- This is the long side of a shallow tray, 480 mm long and 40 mm high. Two such trays fold together along it as a game case.
- Datum: middle of the length, bottom edge, outer face.
- The end walls meet it at 45° at x = ±240 mm.
- The tray's floor panel is 7.2 mm thick, with its top 10.5 mm up and its edge 8.5 mm in from the outer face. The wall must hold that edge and hide at least its outer 2.5 mm.
- Two hinge leaves, 0.9 mm thick, lie on the outer face at x = ±162 mm. Each has three 2 x 10 mm countersunk screws, 14 mm apart and 34 mm up. Their heads are 1 mm deep.
- Each screw is pulled outward with up to 115 N.
- Game pieces inside, centred on their places, come to 16 mm from the outer face.
- Hands hold the rim. Indoor air, 30 to 65 % humidity.
- 6,000 a year.

The screws decide the thickness. A 10 mm pilot in a 12 mm wall leaves 2 mm of wood before the inner face. With 6.6 mm of full thread in walnut, leaving out the screw's point, 115 N makes less than 3 MPa of shear.

The wall is a planed walnut strip, grooved and rounded on the router, sawn to 45° at the ends and drilled in a jig. The groove is 7.4 mm high and 4 mm deep. That gives the panel 0.2 mm of height for glue, and 0.5 mm behind its edge so that the mitres close first. A lip about 3 mm thick carries the panel from below.

The outer lower edge is rounded to 10 mm, which still leaves 2.9 mm of wood at the groove's corner. The rim has 2 mm radii for the hands.

Pilots are 1.4 mm for the 2 mm screws. Their mouths are countersunk to 2.4 mm, because the screw heads are deeper than the leaf and reach into the wood.

The part in FreeCAD (millimetres):

```python
"""Hinge wall."""

import FreeCAD as App
import Part
from FreeCAD import Vector

TRAY_L = 480
TRAY_H = 40
WALL, RIM_R, FOOT_R = 12, 2, 10
FIELD_Z = 10.5
CORE_T, VENEER = 6, 0.6
GROOVE_DEPTH, PLAY = 4, 0.2  # the groove takes the whole panel, and its lips cover the edges of both veneers
GROOVE_W = CORE_T + 2 * VENEER + PLAY
GROOVE_Z = FIELD_Z + PLAY / 2 - GROOVE_W
HINGE_Y = 162
LEAF_SCREWS, LEAF_HOLE = (-14, 0, 14), 2.4
LEAF_SCREW_DROP = 6  # as near the rim as the wood allows, so that opening past flat has little lever on the leaves
PILOT_D = 1.4
PILOT_DEPTH = 10
HINGE_PILOTS = [(y + x, TRAY_H - LEAF_SCREW_DROP) for y in (-HINGE_Y, HINGE_Y) for x in LEAF_SCREWS]
length = TRAY_L
pilots = HINGE_PILOTS
countersink = LEAF_HOLE

groove = Part.makeBox(length, GROOVE_DEPTH, GROOVE_W, Vector(-length / 2, WALL - GROOVE_DEPTH, GROOVE_Z))

# the wall's plan, mitred at both ends
plan = Part.makePolygon([
    Vector(-length / 2, 0, 0),
    Vector(length / 2, 0, 0),
    Vector(length / 2 - WALL, WALL, 0),
    Vector(-length / 2 + WALL, WALL, 0),
    Vector(-length / 2, 0, 0),
])
mitred = Part.Face(plan).extrude(Vector(0, 0, TRAY_H))


def long_edges(shape):
    """The edges that run the length of the wall."""
    return [e for e in shape.Edges if abs(e.CenterOfMass.x) < 1]


part = Part.makeBox(length, WALL, TRAY_H, Vector(-length / 2, 0, 0))
rim = [e for e in long_edges(part) if e.CenterOfMass.z > TRAY_H - 0.01]
part = part.makeFillet(RIM_R, rim)
foot = [e for e in long_edges(part) if e.CenterOfMass.z < 0.01 and e.CenterOfMass.y < 0.01]
part = part.makeFillet(FOOT_R, foot)
part = part.cut(groove).common(mitred)

holes = []
for x, z in pilots:
    start, inward = Vector(x, 0, z), Vector(0, 1, 0)
    holes.append(Part.makeCylinder(PILOT_D / 2, PILOT_DEPTH, start, inward))
    # 90 degree countersink, as deep as its radius
    holes.append(Part.makeCone(countersink / 2, 0, countersink / 2, start, inward))

result = part.cut(holes)
Part.show(result)
```
